Three nested compression springs in a cast can balance a robot's arm. They push against the can's front wall, and this part goes between.

The springs, outside diameter and wire: 230 and 26 mm, 172 and 20, 126 and 15. Each must be kept centred, or they rub on one another. At full stroke they press with 26, 16 and 10 kN.

The can's bore is 236 mm, with a 4 mm radius in the corner of the wall. A 70 mm chromed rod runs through the middle and must not be touched. Its bronze bush, 78 mm outside, stands 13 mm out of the wall and may serve as a centre. Use no more than 40 mm of the can's length. The springs are greased. 200 a year.

Each spring can be centred from inside by a step, and three steps on one axis make a plain turned part. I turn it from C45, which bears the wire's ends better than the can's iron.

From the wall up it has a rim 228 mm across and 6 thick, then steps of 176, 130 and 94 mm, each 8 high: 30 mm in all. The outer spring stands on the rim round the 176 step, with 1 mm of room each side. The middle one stands on that step round the 130, also with 1. The inner one stands on the next, with 1 mm round the 94.

The rim stays 4 mm off the can's bore, so it sits flat without riding up the corner's radius. The bore is 78.15 mm: it slips over the end of the bronze bush, which centres the whole stack, and clears the rod by 4 mm.

The model, in FreeCAD:

```python
"""Spring seat."""

import math

import FreeCAD as App
import Part
from FreeCAD import Vector

LEAD = 0.8
RUN_PLAY = 0.15
CAN_BORE = 236
ROD_D = 70
OUTER_SPRING = (230, 26)  # outside, wire
MIDDLE_SPRING = (172, 20)
SPRING_RIM, SPRING_STEP, SPRING_PLAY = 6, 8, 2  # each spring is centred at both ends by the next step of its seats
MANDREL_D = 94


def side(steps):
    """The corners (radius, z) of (diameter, length) steps, from z = 0 up."""
    corners, z = [], 0
    for d, length in steps:
        corners += [(d / 2, z), (d / 2, z + length)]
        z += length
    return corners


def stepped(outside, inside, edge=LEAD):
    """A turned profile from (diameter, length) steps, each list from z = 0 up, with its outer corners chamfered."""
    corners = side(outside) + side(inside)[::-1]
    profile = []
    for a, b, c in zip(corners[-1:] + corners, corners, corners[1:] + corners[:1]):
        outer = (b[0] - a[0]) * (c[1] - b[1]) > (b[1] - a[1]) * (c[0] - b[0])
        if outer:
            size = min(edge, math.dist(a, b) / 2.5, math.dist(b, c) / 2.5)
            for far in (a, c):
                t = size / math.dist(b, far)
                profile.append((b[0] + (far[0] - b[0]) * t, b[1] + (far[1] - b[1]) * t))
        else:
            profile.append(b)
    return profile


OUTER_SPIGOT, MIDDLE_SPIGOT = (outside - 2 * wire - SPRING_PLAY for outside, wire in (OUTER_SPRING, MIDDLE_SPRING))
SPRING_SEAT_SHAPE = stepped(
    [(CAN_BORE - 8, SPRING_RIM), (OUTER_SPIGOT, SPRING_STEP), (MIDDLE_SPIGOT, SPRING_STEP), (MANDREL_D, SPRING_STEP)],
    [(ROD_D + 8 + RUN_PLAY, SPRING_RIM + 3 * SPRING_STEP)],
)


def turn(profile):
    """Revolves a profile of (radius, height) about the z axis."""
    points = [Vector(r, 0, z) for r, z in profile]
    face = Part.Face(Part.makePolygon(points + points[:1]))
    return face.revolve(Vector(0, 0, 0), Vector(0, 0, 1), 360)


seat = turn(SPRING_SEAT_SHAPE)

result = seat
Part.show(result)
```
